You are designing the hinge pin for the middle joint of a prosthetic finger. Measure along the pin from the finger's middle plane.

The outer segment turns on the pin with two bronze bushes of 3.03 mm bore, each reaching from 1.5 to 4 mm out. The inner segment's plastic cheeks begin 4.15 mm out, with 3 mm reamed holes. On the near side the cheek has a flat seat 6.1 mm out, 4.2 mm wide, and the finger's skin is about 6.8 mm out. On the far side a countersunk M2 x 5 screw closes the joint. Its 3.8 mm head has its face 6.7 mm out, and the cheek there is countersunk to suit.

Tightening that screw mustn't clamp the cheeks onto the joint or turn the pin. The joint carries 330 N at rest and swings about 100 degrees at every grip. Sweat and dust get in. Four per hand make 1,600 a year.

To keep the screw from squeezing the cheeks, its cone has to land on the pin. The pin ends 5.8 mm out on the far side, and has a 2.6 mm countersink for the cone. Pin and screw then form a spacer of fixed length.

The screw's head sets that length. A standard M2 head has a straight rim above its cone, which would reach 4.4 mm at the face, so the cone is 2.6 mm across 0.9 mm below the face. With the pin's end 5.8 mm out, the face comes to 6.7 mm. On a pin 0.3 mm longer, which would suit a cone of 3.8 mm at the face, the screw would stop with its face 7 mm out, 0.2 mm proud of the skin.

The cheek's countersink is drawn for that smaller cone, and with no gap, so the screw would land on the cheek before the pin and clamp it. I ask the inner segment's designer to sink it 0.5 mm deeper. Of that, 0.3 mm follows the cone. The other 0.2 mm keeps the cheek clear of it.

The shank is 2.97 mm across, to run in the bushes. Under the head, a band 1.7 mm long is drawn plain, 3.02 mm across. It is knurled, with crests about 0.1 mm further out, and grips the near cheek, so the pin stays still while the screw is turned. The head, 4 mm by 0.6 mm, sinks into its seat and ends under the skin.

The M2 thread, 5.2 mm deep, hollows the far half. Bending there is 165 N x 2.2 mm = 363 N mm. On a tube of 2.97 over 2 mm that gives 178 MPa, so I use tempered 42CrMo4. Nickel plate keeps sweat off. It is turned from bar.

The part in CadQuery (millimetres):

```python
"""Pivot pin.

Z runs along the pin toward its head. Z = 0 is the head's outer face, 6.7 mm out from the finger's middle plane on the near side.
"""

import cadquery as cq

PIVOT_D = 3
KNURL_L = 2.2
PIVOT_HEAD = (4, 0.6)
PIVOT_LENGTH = 12.5  # ends 5.8 mm out on the far side, where the screw's cone is 2.6 mm across
PIVOT_KNURL = 1.7
RUN = 0.03
PIN_FIT = 0.02


def turned(profile):
    """A solid of (radius, z) corners about Z."""
    return cq.Workplane("XZ").polyline(profile).close().revolve(360, (0, 0, 0), (0, 1, 0))


def pin_profile(d, length, knurl=KNURL_L, lead=0.2):
    """A pin from its tip; its last part is to be knurled, and is drawn plain."""
    r, big = (d - RUN) / 2, (d + PIN_FIT) / 2
    return [(r - lead, 0), (r, 1.5 * lead), (r, length - knurl - 0.2), (big, length - knurl), (big, length)]


# M2 thread in the tip: depth of the thread, depth of its drill, diameter of its chamfer
THREAD_D, THREAD_PITCH = 2, 0.4
THREAD_DEPTH, THREAD_DRILLED, THREAD_SINK = 5.2, 6.4, 2.6

PIVOT_PROFILE = [
    *((r, z - PIVOT_LENGTH) for r, z in pin_profile(PIVOT_D, PIVOT_LENGTH - PIVOT_HEAD[1], PIVOT_KNURL, 0.06)),
    (PIVOT_HEAD[0] / 2, -PIVOT_HEAD[1]),
    (PIVOT_HEAD[0] / 2, 0),
]


def solid_of(profile):
    return turned([(0, profile[0][1]), *profile, (0, profile[-1][1])])


r, core = THREAD_D / 2, (THREAD_D - THREAD_PITCH) / 2
room = turned([
    (0, -1),
    (THREAD_SINK / 2, -1),
    (THREAD_SINK / 2, 0),
    (r, THREAD_SINK / 2 - r),
    (r, THREAD_DEPTH),
    (core, THREAD_DEPTH),
    (core, THREAD_DRILLED),
    (0, THREAD_DRILLED + 0.39 * core),
]).translate((0, 0, -PIVOT_LENGTH))

result = solid_of(PIVOT_PROFILE).cut(room)
```
